Two ultrasonic transducers, a sender and a receiver, look out of a reception robot's chest to notice visitors. Each needs a dark surround that finishes its hole and leaves the transducer free: if the sender touches the shell, the receiver hears it through the wall.

Requirements, from the centre of the seat's floor, forward positive:
- seat 22.6 across and about 0.9 deep, with a through hole of 19.8 behind it;
- the neighbouring seat's centre is 23.5 away;
- transducer 16 across and 12 long, its mouth 0.3 behind the seat's floor, held from inside and centred to within 0.3;
- nothing of the mechanism may show past the transducer;
- wiping is the only load;
- 2,000 a year, two in each robot.

Clearance comes first. The transducer may sit 0.3 off centre, and the tube has 0.16 of play all round in its hole, so the piece may be glued that far off the other way. With a gap of 0.45 all round, only 0.02 would be left at the transducer's mouth, less than a moulding can be trusted to hold. So the bore is 17.2 at the front and leaves 0.6 all round, and 0.17 at worst. Toward the rear it opens to 17.4, which is draft for the mould and a little more freedom. The tube's wall is still 0.96 where the chamfer on its rear edge starts, and 0.55 at the very end.

The flange is 22 across, which leaves 1.5 mm between the two surrounds. It is 2.2 thick, stands about 1.3 proud of the chest, and its edge is rounded 1.4 so a cloth slides over it.

Behind it, a tube runs back 7 mm. It centres the piece in the 19.8 hole, gives the glue a surface and surrounds the front 6.7 mm of the transducer, so no one sees past it into the chest at a slant. From straight ahead the gap is open as far as the circuit board that carries the transducer, and a green board would show there as a thin green line. So I ask the board's designer for a matt black solder mask on its front, with no print or bare copper beside the transducers, out to 11 mm from their centres. The tube's wall is about 1 mm.

I mould it in black ABS. The colour goes right through, so it needs no paint and a scratch doesn't show.

The part in CadQuery (millimetres):

```python
"""Sonar ring."""

import math
import cadquery as cq

LEAD_IN = 0.4
SONAR_RING_D, SONAR_RING_T, SONAR_TUBE_D, SONAR_TUBE_L = 22, 2.2, 19.5, 7
CAN_D = 16
CAN_PLAY = 0.6  # the transducer may sit 0.3 off centre, and the ring 0.16 the other way


def tan(degrees):
    return math.tan(math.radians(degrees))


def post(d, z0, z1, draft=0.75):
    """A round post or pin that is d across at its tip z0 and widens toward its root z1."""
    wide = d / 2 + abs(z1 - z0) * tan(draft)
    return cq.Solid.makeCone(
        d / 2, wide, abs(z1 - z0), cq.Vector(0, 0, z0), cq.Vector(0, 0, z1 - z0)
    )


def make_sonar_ring():
    return (
        cq.Workplane("XY")
        .circle(SONAR_RING_D / 2)
        .extrude(SONAR_RING_T)
        .faces(">Z")
        .edges()
        .fillet(1.4)
        .union(post(SONAR_TUBE_D - 0.2, -SONAR_TUBE_L, 0))
        .faces("<Z")
        .edges()
        .chamfer(LEAD_IN)
        .cut(post(CAN_D + 2 * CAN_PLAY, SONAR_RING_T, -SONAR_TUBE_L, 0.6))
    )


result = make_sonar_ring()
```
